A robot's lower arm, cast in aluminium, is clamped to a reducer by three groups of M10 screws. The screws are tightened so hard that their heads would sink into the casting. This part lies under the heads of one group.

- Screw positions, from the reducer's axis: four at 69 mm radius, at 9 and 27 degrees to each side of the group's middle; two at 50 mm radius, at 12 degrees to each side.
- Each screw pulls with 38 kN; its head is 16 mm across.
- The casting yields at 165 MPa.
- The part lies in a flat pocket: an arc 54 mm wide on a 64 mm radius, with round ends centred 22 degrees to each side.
- The clamping force must not fade over years of reversing load.
- Three groups per robot, so 900 a year.

On an 11 mm hole, a 16 mm head bears on only 106 mm2, which would put about 360 MPa on the casting. Single washers would help less than they seem to: the closest screws are 19.2 mm apart, so a washer can be 19 mm at most and still presses with about 200 MPa.

One plate under all six heads does better. It is an arc 44 mm wide on a 61 mm radius, with round ends, and bears on about 2,900 mm2. Six times 38 kN then averages 78 MPa.

The plate itself must not dent under the heads, or the screws would lose their pull. So it is wear steel of 450 HB, 4.76 mm thick. Laser cutting suits hard plate and makes outline and holes in one go. Tumbling takes off the burrs, so the plate lies flat, and it is blackened.

The part in CadQuery (millimetres):

```python
"""Shoulder load plate."""

import math
import cadquery as cq

PLATE = 4.76
M10_CLEAR = 11
SHOULDER_ROWS = ((138, (-27, -9, 9, 27)), (100, (-12, 12)))
SHOULDER_LOAD_PLATE = (61, 44, 21)


def polar(radius, angle):
    return radius * math.cos(math.radians(angle)), radius * math.sin(math.radians(angle))


def arc_slot(radius, width, start, end):
    inner, outer, middle = radius - width / 2, radius + width / 2, (start + end) / 2

    def tip(angle, turn):
        x, y = polar(radius, angle)
        dx, dy = polar(width / 2, angle + turn)
        return x + dx, y + dy

    return (
        cq.Workplane("XY")
        .moveTo(*polar(inner, start))
        .threePointArc(polar(inner, middle), polar(inner, end))
        .threePointArc(tip(end, 90), polar(outer, end))
        .threePointArc(polar(outer, middle), polar(outer, start))
        .threePointArc(tip(start, -90), polar(inner, start))
        .close()
    )


def load_plate_flat(size, rows):
    radius, width, half = size
    return (
        arc_slot(radius, width, -half, half)
        .pushPoints([polar(d / 2, angle) for d, angles in rows for angle in angles])
        .circle(M10_CLEAR / 2)
    )


outline = load_plate_flat(SHOULDER_LOAD_PLATE, SHOULDER_ROWS)
thickness = PLATE

plate = outline.extrude(thickness)

result = plate
```
